- The turning shell of a drone motor. It carries the magnet ring and passes its torque to the propeller.
- Datum: motor axis, at the mounting face; z up, mm.
- Magnet ring: steel, 29.6 outside, from z 4.4 to 13.6. It enters from below.
- Shaft: 5.03 where it meets this part, with a collar 6.6 across whose top is at z 15.3.
- The propeller's hub, 13.4 across, seats at z 18.7. A moulding scar under it, at radius 4.6, mustn't lift it.
- The winding inside reaches z 14.9. Cables pass below at z 3.6.
- Peak torque 0.22 N m. Speed 25,000 rpm in flight, up to 37,800 unloaded.
- The winding needs cooling air.
- Radius up to 18 is free.
- Dry outdoor air with dust. 6,000 a year.

At up to 37,800 rpm the ring must run true to the shaft. I therefore turn ring seat and shaft bore in one chucking, from 7075-T6 bar, which is light and strong enough for thin walls. The part is anodised.

The ring seat is 29.64 mm, leaving 0.04 mm for adhesive, and ends in a shoulder at z 13.6 that sets the ring's height. Outside, the wall is barrel-shaped, 31.4 mm across at most. It is about 0.5 mm thick at the lip, where the steel ring backs it. The lip ends at z 4.2, 0.6 mm above the cables.

The ceiling at z 15.3 clears the winding and rests on the shaft's collar. The 5 mm bore grips the shaft over about 2.7 mm, and the propeller's nut clamps the same hub against the collar.

Six bevelled windows in the crown, three wide and three narrow, let air reach the winding. A groove 2 mm wide and 0.7 mm deep takes the propeller's scar, so the hub lies flat.

The part in CadQuery (millimetres):

```python
"""Bell."""

import cadquery as cq

GLUE_GAP = 0.04
RING_D = 29.6
RING_TOP = 13.6
BELL_Z, BELL_CEILING, BELL_TOP, BELL_LEDGE_D = 4.2, 15.3, 18.7, 26.8
BELL_BARREL = [(15.35, BELL_Z), (15.7, 10), (15.1, 15.7)]
BELL_CROWN = [(14.1, 16.7), (6.5, BELL_TOP)]
GATE_R, GATE_GROOVE_W, GATE_GROOVE_H = 4.6, 2, 0.7  # a groove in the propeller's seat takes the scar of its gate, so that the hub lies flat
WIDE_WINDOW = [(6.6, -1.6), (11.6, -7.2), (13.5, -2.6), (13.5, 2.6), (11.6, 7.2), (6.6, 1.6)]
NARROW_WINDOW = [(7.2, -1.3), (10.8, -4.2), (13.3, -2.2), (13.3, 2.2), (10.8, 4.2), (7.2, 1.3)]
WINDOW_CORNER, WINDOW_PAIRS, WINDOW_BEVEL = 1.1, 3, 0.4
SHAFT_D = 5
LEAD_IN = 0.3


def outline(points, corner):
    """A face through the points, its corners rounded."""
    return cq.Sketch().polygon([*points, points[0]]).vertices().fillet(corner)


def revolved(profile):
    """A round piece from its section (radius, z)."""
    return cq.Workplane("XZ").polyline(profile).close().revolve(360, (0, 0, 0), (0, 1, 0))


def crown_height(r):
    (rim, rim_z), (boss, top) = BELL_CROWN
    return top + (r - boss) * (rim_z - top) / (rim - boss)


bore, seat, ledge, blank = SHAFT_D / 2, (RING_D + GLUE_GAP) / 2, BELL_LEDGE_D / 2, BELL_BARREL[1][0] + 1
(shoulder, shoulder_z), (rim, rim_z) = BELL_BARREL[-1], BELL_CROWN[0]

bell = revolved([(1, 0), (blank, 0), (blank, crown_height(blank)), (1, crown_height(1))])
for points, start in [(WIDE_WINDOW, 0), (NARROW_WINDOW, 180 / WINDOW_PAIRS)]:
    window = (
        cq.Workplane("XY", origin=(0, 0, BELL_CEILING))
        .placeSketch(outline(points, WINDOW_CORNER))
        .extrude(BELL_TOP)
    )
    for i in range(WINDOW_PAIRS):
        bell = bell.cut(window.rotate((0, 0, 0), (0, 0, 1), start + i * 360 / WINDOW_PAIRS))
bell = bell.faces("%CONE").edges("not (%CIRCLE or %LINE)").chamfer(WINDOW_BEVEL)

section = (
    cq.Workplane("XZ")
    .moveTo(*BELL_BARREL[0])
    .threePointArc(*BELL_BARREL[1:])
    .lineTo(rim + (BELL_TOP - rim_z) * (rim - shoulder) / (rim_z - shoulder_z), BELL_TOP)
    .lineTo(bore, BELL_TOP)
    .lineTo(bore, BELL_CEILING + LEAD_IN)
    .lineTo(bore + LEAD_IN, BELL_CEILING)
    .lineTo(ledge, BELL_CEILING)
    .lineTo(ledge, RING_TOP)
    .lineTo(seat, RING_TOP)
    .lineTo(seat, BELL_Z + 0.15)
    .lineTo(seat + 0.15, BELL_Z)
    .close()
)
bell = bell.intersect(section.revolve(360, (0, 0, 0), (0, 1, 0)))

groove = (
    cq.Workplane("XY", origin=(0, 0, BELL_TOP))
    .circle(GATE_R + GATE_GROOVE_W / 2)
    .circle(GATE_R - GATE_GROOVE_W / 2)
    .extrude(-GATE_GROOVE_H)
)
result = bell.cut(groove)
```
